Three release coils stand on this shelf, on top of a breaker's mechanism. In mm, x runs right from the breaker's middle, y rearward from the cover's face, z up from the feet.

- **Frame:** two side plates, outer faces at x 9.5 and 85.5, top edges at z 226. Slots in them, 4.1 high, take the shelf's rear edge, up to y 28. A bar under the front edge has an M4 thread at x 53, y -30, and reliefs 1.6 mm deep at x 27 and 79 for the tips of the yokes' screws.
- **Coils:** at x 27, 53 and 79, y -7. The outer two have 10 mm cores, whose knurled 8.26 mm spigots are pressed into the shelf; in the middle one an 8 mm plunger passes through. Yoke feet have M4 clearance holes 23 mm before and behind. The shelf completes each coil's magnetic circuit; the pull is up to 45 N.
- **Finger shield:** its back is at y -6.5, with M4 clearance holes at x 107.3 and 120.3, z 208.

Indoors; 3,000 a year.

The shelf is both a support and part of three magnets, so it is mild steel, 4 mm thick. Flux enters it round each 8.2 mm hole through π × 8.2 × 4 = 103 mm², more than the core's 79 mm², so the shelf isn't the bottleneck.

The same thickness fits the frame's 4.1 mm slots and gives an M4 thread 4/0.7 = 5.7 turns. Five of the yokes' screws therefore go straight into the shelf without nuts. The sixth hole, at x 53, y -30, is 4.5 mm: its screw passes on into the bar and holds the shelf's front down, while the slots hold the rear.

The shield's holes lie beyond the right side plate and lower than the shelf. An arm 14 mm wide reaches out to x 126.5, and an apron bent down from it offers a flat face at y -6.5 with two M4 threads.

At 3,000 a year it is laser cut with a single bend. It is zinc plated. The spigots' press fit is only 8.26 - 8.2 = 0.06 mm, and a laser-cut hole may be some 0.1 mm out, so the holes at x 27 and 79 must be cut small and reamed to 8.2 mm before plating. Hot-rolled 4 mm sheet may run some 0.2 mm over, which the 4.1 mm slots don't take, so the sheet must be ordered at 4.05 mm or less.

CAD program (OpenSCAD, mm):

```openscad
// Coil shelf. Its apron carries the finger shield.
// x and y are the breaker's; z = 0 is the shelf's underside, 226 above the feet.

$fn = 96;
eps = 0.01;

function row(count, pitch, middle = 0) =
    [for (i = [0 : count - 1]) middle + (i - (count - 1) / 2) * pitch];

POLE_PITCH = 95;
POLE_X = row(4, POLE_PITCH);
COVER_WALL = 2.5;
SLOT_X = [101, 126.5];
SLOT_BACK = -11;
SHIELD_T = 1.5;
SHIELD_Y = SLOT_BACK + COVER_WALL + 0.5;
SHIELD_SCREWS = [for (x = row(2, 13, (SLOT_X[0] + SLOT_X[1]) / 2)) [x, 208]];
MECH_X = POLE_X[2];
PLATE_IN = 34;
PLATE_T = 4;
PLATE_FRONT = -35;
PLATE_OUT = PLATE_IN + PLATE_T;
SHELF_Z = 226;
SHELF_T = 4;
SHELF_REAR = 28;
COIL_X = [27, 53, 79];
COIL_Y = -7;
YOKE_SCREW = 23;
CORE_SPIGOT = 8.2;
SHELF_SCREW = [COIL_X[1], COIL_Y - YOKE_SCREW];
YOKE_SCREWS = [for (x = COIL_X, y = row(2, 2 * YOKE_SCREW, COIL_Y)) if ([x, y] != SHELF_SCREW) [x, y]];

left = MECH_X - PLATE_OUT;
edge = 92;
apron = SHIELD_Y + SHIELD_T + SHELF_T / 2;
root = 3.5;

function uv(p) = [p[0], p[1]];
function unit(v) = v / norm(v);

// The arc of radius r that rounds corner p between its neighbours a and b.
function arc(a, p, b, r) =
    let (
        u = unit(a - p),
        v = unit(b - p),
        half = acos(u * v) / 2,
        c = p + unit(u + v) * r / sin(half),
        t = p + u * r / tan(half) - c,
        start = atan2(t[1], t[0]),
        sweep = (180 - 2 * half) * sign(cross(v, u)),
        steps = ceil($fn / 4)
    )
    [for (i = [0 : steps]) c + r * [cos(start + sweep * i / steps), sin(start + sweep * i / steps)]];

// A polygon; a corner's third number is its radius.
module outline(corners) {
    n = len(corners);
    polygon([
        for (i = [0 : n - 1])
            let (p = corners[i])
            each len(p) == 3
                ? arc(uv(corners[(i + n - 1) % n]), uv(p), uv(corners[(i + 1) % n]), p[2])
                : [p]
    ]);
}

module holes(d, spots) {
    for (p = spots)
        translate([p[0], p[1], -eps])
            cylinder(d = d, h = SHELF_T + 2 * eps);
}

module plate() {
    linear_extrude(SHELF_T)
        outline([
            [left, PLATE_FRONT, 1.5],
            [edge, PLATE_FRONT, 1.5],
            [edge, root, 2],
            [SLOT_X[1], root],
            [SLOT_X[1], 17.5, 2],
            [edge, 17.5, 2],
            [edge, SHELF_REAR, 1.5],
            [left, SHELF_REAR, 1.5]
        ]);
}

// Sheet bent down from the plate, with an inside radius of its thickness.
module bent_apron() {
    inner = apron + SHELF_T / 2;
    outer = apron - SHELF_T / 2;
    translate([SLOT_X[0], 0, 0])
        rotate([90, 0, 90])
            linear_extrude(SLOT_X[1] - SLOT_X[0])
                outline([
                    [root + eps, 0],
                    [inner, 0, SHELF_T],
                    [inner, -26],
                    [outer, -26],
                    [outer, SHELF_T, 2 * SHELF_T],
                    [root + eps, SHELF_T]
                ]);
}

difference() {
    union() {
        plate();
        bent_apron();
    }
    for (p = SHIELD_SCREWS)
        translate([p[0], apron, p[1] - SHELF_Z])
            rotate([90, 0, 0])
                cylinder(d = 4, h = SHELF_T + 2 * eps, center = true);
    holes(CORE_SPIGOT, [for (x = COIL_X) [x, COIL_Y]]);
    holes(4, YOKE_SCREWS);
    holes(4.5, [SHELF_SCREW]);
}
```
